Where a robot's main harness leaves the turret, a bought conduit gland has to be held in front of a window in the cast aluminium wall. The gland comes in two halves that close round the harness; it has an M32 x 1.5 thread 8 mm long and is 40 mm across. Before it is fitted, plug housings up to 20.1 mm across corners must pass through its hole. From the window's centre, the wall has M4 threads 10 mm deep at ±45 mm across and ±21 mm up, in a milled pad. The window is 35 mm square at the pad and 33 mm square 4 mm further in. The conduit loop outside swings with the arm all day and tugs at the gland. The joint has to keep dust out (IP50), and 1,000 are wanted each year.

The gland could screw straight into the casting, but the window is wider than its thread, and a worn thread would cost the whole turret. A separate steel plate carries the thread and can be replaced.

It is laser cut from 4 mm mild steel, tapped and powder coated. Four millimetres give the M32 x 1.5 thread between two and three turns, enough for a plastic gland that carries only the tug of a conduit. The other 4 mm of the gland's thread stand in the window, which is wide enough for them. The tapped hole has a 30.5 mm core, so the 20.1 mm housings pass one by one.

The outline is 104 x 56 mm, with 7 mm from the middle of each 4.5 mm screw hole to the edges and 5 mm corner radii. The plate lies flat on the milled pad and closes the window round the gland without a gasket.

The model, in build123d:

```python
"""Cable plate."""

import math
from typing import NamedTuple
from build123d import *

PITCH = {3: 0.5, 4: 0.7, 5: 0.8, 6: 1, 8: 1.25, 10: 1.5, 12: 1.75, 16: 2}
CLEAR = {3: 3.4, 4: 4.5, 5: 5.5, 6: 6.6, 8: 9, 10: 11, 12: 13.5, 16: 18}
DRILL_RUN_ON = 2.5  # pitches of plain hole under a blind thread


class Holes(NamedTuple):
    """Like holes in one face, whose z points out of the metal."""
    face: Location
    points: list
    d: float
    depth: float
    kind: str = "clear"  # clear, blind, reamed, jig reamed, tapped or tapped through
    counterbore: tuple = ()  # across, deep
    pitch: float = 0  # of a fine thread


def grid(xs, ys):
    return [(x, y) for x in xs for y in ys]


def pair(half, middle=0):
    return middle - half, middle + half


def shifted(points, by):
    return [(x + by[0], y + by[1]) for x, y in points]


def facing(origin, normal, x_dir=(1, 0, 0)):
    return Plane(origin, x_dir, normal).location


def top(z):
    return facing((0, 0, z), (0, 0, 1))


def near(y):
    return facing((0, y, 0), (0, -1, 0))


J2_SEAT_Y = -62
CABLE_PLATE = (104, 56)
CABLE_PLATE_T = 4
CABLE_PLATE_AT = (-2, 338)
GLAND_THREAD = Holes(top(CABLE_PLATE_T), [(0, 0)], 32, CABLE_PLATE_T, "tapped through", pitch=1.5)
TURRET_PLATE_THREADS = Holes(near(J2_SEAT_Y), shifted(grid(pair(45), pair(21)), CABLE_PLATE_AT), 4, 10, "tapped")


def outline(points):
    """A closed sketch through the points; a third number rounds that corner."""
    with BuildSketch(mode=Mode.PRIVATE) as sketch:
        Polygon(*[p[:2] for p in points], align=None)
        for x, y, *radius in points:
            if radius:
                fillet(sketch.vertices().sort_by_distance((x, y, 0))[0], radius[0])
    face = sketch.face()
    return face if face.normal_at().Z > 0 else -face


def rounded(size, radius, at=(0, 0)):
    return outline([(at[0] + a * size[0] / 2, at[1] + b * size[1] / 2, radius) for a, b in ((1, 1), (-1, 1), (-1, -1), (1, -1))])


def turned(profile, place=Location()):
    """The body that a profile of radius and height sweeps about the z of a place."""
    with BuildPart(mode=Mode.PRIVATE) as body:
        revolve(Plane.XZ * outline(profile), Axis.Z)
    return place * body.part


def spots(holes, lift=0):
    return [holes.face * Pos(x, y, lift) for x, y in holes.points]


def drilled_size(holes):
    """Diameter and full depth of the drill that opens the holes."""
    if holes.kind.startswith("tapped"):
        pitch = holes.pitch or PITCH[holes.d]
        return round(holes.d - pitch + 0.01, 1), holes.depth + DRILL_RUN_ON * pitch * (holes.kind == "tapped")
    return holes.d - 0.2 * holes.kind.endswith("reamed"), holes.depth + (holes.kind == "reamed")


def point_length(holes):
    """Of the cone under a blind hole: the jig's drills have 118 degrees, the mill's 140."""
    return drilled_size(holes)[0] / 2 / math.tan(math.radians(59 if holes.kind == "jig reamed" else 70))


def drill(*groups):
    """Takes the holes out of the piece being built."""
    for holes in groups:
        r, (core, deep) = holes.d / 2, drilled_size(holes)
        wide, sunk = holes.counterbore or (0, 0)
        profile = [(0, 0), *([(wide / 2, 0), (wide / 2, -sunk)] if wide else []), (r, -sunk), (r, -holes.depth)]
        if core < holes.d and holes.kind != "tapped through":
            profile += [(core / 2, -z) for z in sorted({holes.depth, deep})]
        point = point_length(holes) * (holes.kind in ("blind", "reamed", "jig reamed", "tapped"))
        tool = turned([*profile, (0, -deep - point)])
        add([at * tool for at in spots(holes)], mode=Mode.SUBTRACT)


shape = rounded(CABLE_PLATE, 5)
screws = shifted(TURRET_PLATE_THREADS.points, [-v for v in CABLE_PLATE_AT])

with BuildPart() as plate:
    extrude(shape, CABLE_PLATE_T)
    drill(Holes(top(CABLE_PLATE_T), screws, CLEAR[4], CABLE_PLATE_T), GLAND_THREAD)

result = plate.part
```
